Four cams raise an AGV's deck, and each needs a rolling surface around its ball bearing, which is 110 mm across, 13 mm wide and has thin rings. The surface rolls inside the window of a 12 mm thick yoke of wear steel; the window is 122.7 mm high and centred on the bearing's width. Up to 2.5 kN presses on it while it turns slowly, a few times a minute. During assembly the yoke must not slip toward the vehicle's middle. The ring may reach 18 mm to either side of the bearing's middle. It has to hold the bearing in both directions. Dry indoor use, 800 a year.

The bearing's thin outer ring would flatten where it touched the yoke, so a stiffer ring goes round it. I turn it from heat-treated 42CrMo4 tube, with track, seat and groove in one chucking so that they run true together.

The track is 122 mm across, which leaves 0.7 mm in the window; the ring can then roll on one bar without rubbing the other. Against a flat 12 mm wide, 2.5 kN gives a contact pressure of about 350 MPa, which hardened and tempered steel bears.

The seat is 109.98 mm, a light press, since a tight one would close the thin ring onto its balls. A shoulder 2 mm high holds the bearing on one side, and a snap ring in a 2.7 mm groove on the other. A flange 2 mm high stops the yoke on the inner side.

CAD program (FreeCAD, mm):

```python
"""Cam tyre. Pressed over the thin outer ring, M7, which lies between its shoulder and a snap ring; its flange keeps the yoke from slipping inward before the deck is on."""

import FreeCAD as App
import Part
from FreeCAD import Vector

RING_D = 110
RING_W = 13
TYRE_D, TYRE_FROM, TYRE_TO, TYRE_LIP = 122, -10, 11.5, 2
TYRE_GROOVE_D = 112.6
TYRE_GROOVE_W = 2.7
TYRE_SEAT_D = RING_D - 0.02  # M7: a light seat, as the bearing's thin outer ring follows it


def turned(points):
    """The half section (radius, z) of a round piece, revolved about z."""
    corners = [Vector(x, 0, z) for x, z in points]
    face = Part.Face(Part.makePolygon(corners + corners[:1]))
    return face.revolve(Vector(0, 0, 0), Vector(0, 0, 1), 360)


BORE_BREAK = 0.5

r, bore, c, w = TYRE_D / 2, TYRE_SEAT_D / 2, BORE_BREAK, RING_W / 2
outside = [(bore - TYRE_LIP, TYRE_FROM), (r + TYRE_LIP, TYRE_FROM), (r + TYRE_LIP, TYRE_FROM + TYRE_LIP), (r, TYRE_FROM + TYRE_LIP), (r, TYRE_TO - c), (r - c, TYRE_TO)]
tyre = turned([*outside, (bore + c, TYRE_TO), (bore, TYRE_TO - c), (bore, -w), (bore - TYRE_LIP, -w)])
tyre = tyre.cut(Part.makeCylinder(TYRE_GROOVE_D / 2, TYRE_GROOVE_W, Vector(0, 0, w)))

result = tyre
Part.show(result)
```
